Six of these go in every spraying drone, 3,600 a year, each tying a propeller motor's turning cap to its bearings. Measured down from the cap's top face, the cap has a 12.00 mm bore to 10.5 mm. Two sealed bearings of 12 mm bore lie at 11 to 17 and 35 to 41 mm, with a loose sleeve between their inner rings and a spring washer between the upper one and the cap, and a loose ring under the lower one ends at 43 mm. The inner rings must slide on without force through the balls, and the whole stack has to be held up from below. Above the cap, a propeller hub with a 16.1 mm hole needs centring. There is room down to 52 mm, within a 24 mm hole. The rotor pulls up with 206 N at 3,750 rpm; its torque goes from cap to hub directly. Mist and wash water get in.

Since no torque passes through it, this shaft only has to pull, centre and stay round. I turn it from 303 stainless, which resists the wash water and cuts freely, and grind the two fits.

A head of 16 mm, 3 mm high, rests on the cap, so thrust is carried by a shoulder and not by the press fit alone; its rim also centres the hub. The seat below it is 12.04 mm, a press fit in the cap. The journal is 11.99 mm, so the bearings slide on. A relief of 11.6 mm, 1 mm wide, under the head lets the grinding wheel run out.

At 43 mm a groove 1.25 mm wide and 10 mm in diameter takes a standard E-clip. Its core has 78 mm2, so 206 N gives only 2.6 MPa. The shaft ends at 47 mm, which leaves 2.75 mm of metal below the groove.

CAD program (build123d, mm):

```python
"""Rotor shaft. Headed above the cap, grooved below for its clip. Z points up, and the cap's top face is at Z = 89"""

from build123d import *

POD_TOP = 42
LID_T = 4
LID_TOP = POD_TOP + LID_T
SHAFT_D = 12
CAP_TOP = 89
CAP_BOSS_Z = 78.5
CAP_SEAT = SHAFT_D + 0.04
JOURNAL = SHAFT_D - 0.01
RELIEF = (11.6, 1)                             # for the grinding wheel, under the shaft's head
CLIP_D = 10
CLIP_GROOVE = 1.25
SHAFT_END = 42
SHAFT_HEAD_D, SHAFT_HEAD_H = 16, 3


def outline(points, plane=Plane.XY):
    """A face from corners (u, v) or (u, v, radius)."""
    with BuildSketch() as sketch:
        Polygon(*[p[:2] for p in points], align=None)
        for p in points:
            if len(p) > 2 and p[2]:
                fillet(sketch.vertices().sort_by_distance((p[0], p[1], 0))[0], p[2])
    face = sketch.face()
    return plane * (face if face.normal_at().Z > 0 else -face)


r, head, c, top = JOURNAL / 2, SHAFT_HEAD_D / 2, 0.5, CAP_TOP + SHAFT_HEAD_H
seat = [(r, CAP_BOSS_Z), (CAP_SEAT / 2, CAP_BOSS_Z), (CAP_SEAT / 2, CAP_TOP - RELIEF[1]), (RELIEF[0] / 2, CAP_TOP - RELIEF[1]), (RELIEF[0] / 2, CAP_TOP)]
groove = [(r, LID_TOP - CLIP_GROOVE), (CLIP_D / 2, LID_TOP - CLIP_GROOVE), (CLIP_D / 2, LID_TOP), (r, LID_TOP)]
with BuildPart() as shaft:
    revolve(outline([(0, SHAFT_END), (r - c, SHAFT_END), (r, SHAFT_END + c), *groove, *seat, (head, CAP_TOP), (head, top - c), (head - c, top), (0, top)], Plane.XZ))

result = shaft.part
```
